- Soft scrubbing ring on the roller brush of a pool robot; it loosens algae and sweeps dirt toward the suction mouth.
- Core: 36 mm across, with two opposite keys 3 wide and 1.5 high along its length.
- Five rings fill 116.2 mm between two end flanges 54 mm across. One flange is a disc that snaps into the core: the owner pulls it off, then slides worn rings off by hand.
- The brush's axis runs 38 mm above the pool floor; the housing leaves a radius of 45 mm free.
- Speed 110 rpm. Up to 0.4 N m a brush, which one ring may have to take alone.
- Floors: tile, liner, concrete. Chlorinated water, sun.
- 200,000 a year.

The paddles must touch the floor and give way. Their tips run at a radius of 39 mm, so the floor bends them by about 1 mm. Soft PVC wipes a liner without scratching it and stands pool water.

Twelve paddles, 18 mm long and 1.6 mm thick at the thin end, stand on a sleeve 23.2 mm long, a fifth of the space. They stop 2 mm short of one end. One ring is short enough to leave a plain two-part mould along its axis, with all draft one way; a single long sleeve would need five times the draw.

The bore is 36.45 mm at its tight end, so a ring slides off by hand. Two keyways take the torque: 0.4 N m on one ring is about 11 N a key. The sleeve is thinnest over the keyways, so a paddle stands on each of them.

The part in build123d (millimetres):

```python
"""Paddle ring."""

import math
from build123d import *

DRAFT = 0.6


def lean(length, angle=DRAFT):
    return abs(length) * math.tan(math.radians(angle))


BRUSH_R, BRUSH_END, RINGS, FINS, FIN_T = 39, 121.5, 5, 12, 1.6  # the floor bends each paddle by 1
CORE_D = 36
DISC_T = 2.5
KEY = (3, 1.5)
DISC_Y = 0.3
RING_W = (BRUSH_END - DISC_Y - 2 * DISC_T) / RINGS


def pin(at, d, start, end, angle=DRAFT, plane=Plane.XY):
    """A round boss or core pin along z: d across at its tip (end), thicker by its draft at its root (start)."""
    root = Plane(origin=plane.from_local_coords((*at, start)), x_dir=plane.x_dir, z_dir=plane.z_dir * (end - start))
    if not angle:
        return Solid.make_cylinder(d / 2, abs(end - start), root)
    return Solid.make_cone(d / 2 + math.copysign(lean(end - start, angle), angle), d / 2, abs(end - start), root)


def slab(u0, u1, y0, y1, start, end, r=0, angle=DRAFT):
    """A rib or block along z with corners of radius r: these sizes at its tip (end), larger by its draft at its root."""
    grow = math.copysign(lean(end - start, angle), angle)
    with BuildPart() as block:
        for h, g in ((start, grow), (end, 0)):
            with BuildSketch(Plane.XY.offset(h)):
                with Locations(((u0 + u1) / 2, (y0 + y1) / 2)):
                    if r:
                        RectangleRounded(abs(u1 - u0) + 2 * g, abs(y1 - y0) + 2 * g, r + g)
                    else:
                        Rectangle(abs(u1 - u0) + 2 * g, abs(y1 - y0) + 2 * g)
        loft(ruled=True)
    return block.part


hub = CORE_D / 2 + 3
with BuildPart() as ring:
    add(pin((0, 0), 2 * hub, 0, RING_W))
    with PolarLocations(0, FINS):
        add(slab(hub - 1, BRUSH_R, -FIN_T / 2, FIN_T / 2, 0, RING_W - 2))
    add(pin((0, 0), CORE_D + 0.45, RING_W, 0), mode=Mode.SUBTRACT)
    add(slab(-CORE_D / 2 - KEY[1] - 0.2, CORE_D / 2 + KEY[1] + 0.2, -KEY[0] / 2 - 0.1, KEY[0] / 2 + 0.1, RING_W, 0), mode=Mode.SUBTRACT)

result = ring.part
```
